Beside each drive pulley in the tracks of a small flying crawler, a roller presses on the belt's back, and this pin carries that roller. The pin spans two plates, each 2 mm thick and 20 mm apart, with reamed 3 mm holes in line. The roller is 12.5 mm long and centred between them; it has a ball bearing of 5 mm bore and 2.5 mm width in each end, with a 0.6 mm flange outside. The belt pushes on it with up to 31 N. The pin must also keep the two plates from shifting against each other, yet the outer plate has to come off by hand for a new belt while the pin stays in the inner one. Damp, dusty surroundings; twenty a year.

One pin does two jobs here, axle and dowel, and its two ends need different fits. The inner spigot is 3.03 mm and presses into its plate. The outer one is 2.97 mm and slides, so that plate lifts off. Both end flush with the plates' outer faces and have chamfered tips.

Between them the pin is 4.98 mm for the bearings. A collar of 5.6 mm, 8.6 mm long, stands between the inner rings and sets their spacing with a little end play. The shoulders are 19.9 mm apart, 0.1 mm less than the gap, so the pin never holds the plates open.

Strength is no issue: each bearing passes on 15.5 N about 5.4 mm from the plate's middle, which makes roughly 7 MPa in the 4.98 mm section. Aluminium 7075-T6 is therefore ample and light. The pin is turned from bar in two set-ups and anodised.

The part in build123d (millimetres):

```python
"""Snub pin. Also the dowel between the plates: pressed into the inner one (-z), sliding in the outer one."""

from build123d import *

UP = (Align.CENTER, Align.CENTER, Align.MIN)
DOWN = (Align.CENTER, Align.CENTER, Align.MAX)
SNUB_L = 12.5
MF85 = (5, 8, 2.5, 9.2, 0.6)
AXLE_D = MF85[0] - 0.02
AXLE_SHOULDER_D = 5.6
SEAT_INSET = MF85[2] - MF85[4] + 0.05  # from a roller's end to its axle's shoulder, with the end play
SPIGOT_D, SPIGOT_PRESS, SPIGOT_PLAY, SNUB_END_PLAY, EDGE_BREAK = 3, 0.03, 0.03, 0.1, 0.3
OVAL_T = 2
OVAL_GAP = 20

with BuildPart() as pin:
    with Locations((0, 0, -SNUB_END_PLAY / 2)):
        Cylinder(AXLE_D / 2, OVAL_GAP - SNUB_END_PLAY)
    Cylinder((SPIGOT_D + SPIGOT_PRESS) / 2, OVAL_GAP / 2 + OVAL_T, align=DOWN)
    Cylinder((SPIGOT_D - SPIGOT_PLAY) / 2, OVAL_GAP / 2 + OVAL_T, align=UP)
    rings = pin.edges().filter_by(GeomType.CIRCLE)
    ends = rings.group_by(Axis.Z)
    chamfer(ends[0] + ends[-1] + rings.group_by(SortBy.RADIUS)[-1], EDGE_BREAK)
    Cylinder(AXLE_SHOULDER_D / 2, SNUB_L - 2 * SEAT_INSET)

result = pin.part
```
